If a table overruns its software limit, a polyurethane bumper has to catch it. This part holds that bumper, one at each end of two tables: 1,600 a year.

The datum is the bumper's foot, with y running away from the table and z up from the track's ledge. The bumper is 10 mm in diameter and 10 mm long, with an M4 stud 5 mm long, and its axis must lie at z = 6. The table, 7.5 kg at 0.6 m/s, brings 1.35 J and squeezes it by about 4 mm. A linear spring would then push back with 675 N; polyurethane stiffens as it gives, and peaks at about 850 N.

The ledge is solid for 5 mm to each side of the axis and has M4 threads on the axis line at y = 15 and 23. A cover's wall stands 5.5 mm to one side, its ceiling is at z = 19.5, and an end plate closes the track at y = 41.5 or beyond.

A plain block milled from 6061 bar is enough: 10 mm wide like the ledge, 28 long and 14 high. Two upright M4 cap screws hold it. Their heads end at z = 18, 1.5 mm below the cover.

The 850 N acts only 6 mm above the ledge. It tips the block about its rear edge, 13 mm behind the first screw: 850 x 6 / 13 = 392 N, little for an M4 screw even if the second one does nothing.

The bumper's thread is blind, with 7 mm of full thread for the 5 mm stud. The drill's point stops 3 mm before the first screw hole. The bumper stands end on to the table, so it is squeezed along its axis and its stud is not bent.

There are no pockets or curves to mill, which suits a part made 1,600 times a year.

The model, in FreeCAD:

```python
"""Bumper block. Holds a bumper end on to the carriage."""

import math
import FreeCAD as App
import Part
from FreeCAD import Vector

BUFFER_W, BUFFER_L, BUFFER_H, BUFFER_AXIS, BUFFER_SCREW_Y = 10, 28, 14, 6, (15, 23)  # the blocks that carry the bumpers
PITCH = {3: 0.5, 4: 0.7, 5: 0.8, 6: 1, 8: 1.25}
TAP_DRILL = {3: 2.5, 4: 3.3, 5: 4.2, 6: 5, 8: 6.8}
CLEARANCE = {3: 3.4, 4: 4.5, 5: 5.5, 6: 6.6, 8: 9}
DRILL_POINT = 118
BACK = Vector(0, 1, 0)
DOWN = Vector(0, 0, -1)


def clear(m, depth, along, points):
    return [Part.makeCylinder(CLEARANCE[m] / 2, depth, Vector(*p), along) for p in points]


def tapped_blind(m, depth, along, points):
    r = TAP_DRILL[m] / 2
    drill_depth = depth + 2.5 * PITCH[m]
    point_depth = r / math.tan(math.radians(DRILL_POINT / 2))
    rooms = []
    for p in points:
        at = Vector(*p)
        thread = Part.makeCylinder(m / 2, depth, at, along)
        drill = Part.makeCylinder(r, drill_depth, at, along)
        tip = Part.makeCone(r, 0, point_depth, at + along * drill_depth, along)
        rooms.append(thread.multiFuse([drill, tip]).removeSplitter())
    return rooms


def block(x0, x1, y0, y1, z0, z1):
    """A box between its faces."""
    return Part.makeBox(x1 - x0, y1 - y0, z1 - z0, Vector(x0, y0, z0))


BUFFER_SCREWS = clear(4, BUFFER_H, DOWN, [(0, y, BUFFER_H) for y in BUFFER_SCREW_Y])
BUFFER_THREAD = tapped_blind(4, 7, BACK, [(0, 0, BUFFER_AXIS)])
BUFFER_BORES = [*BUFFER_SCREWS, *BUFFER_THREAD]

buffer = block(-BUFFER_W / 2, BUFFER_W / 2, 0, BUFFER_L, 0, BUFFER_H)
for bore in BUFFER_BORES:
    buffer = buffer.cut(bore)

result = buffer.removeSplitter()
Part.show(result)
```
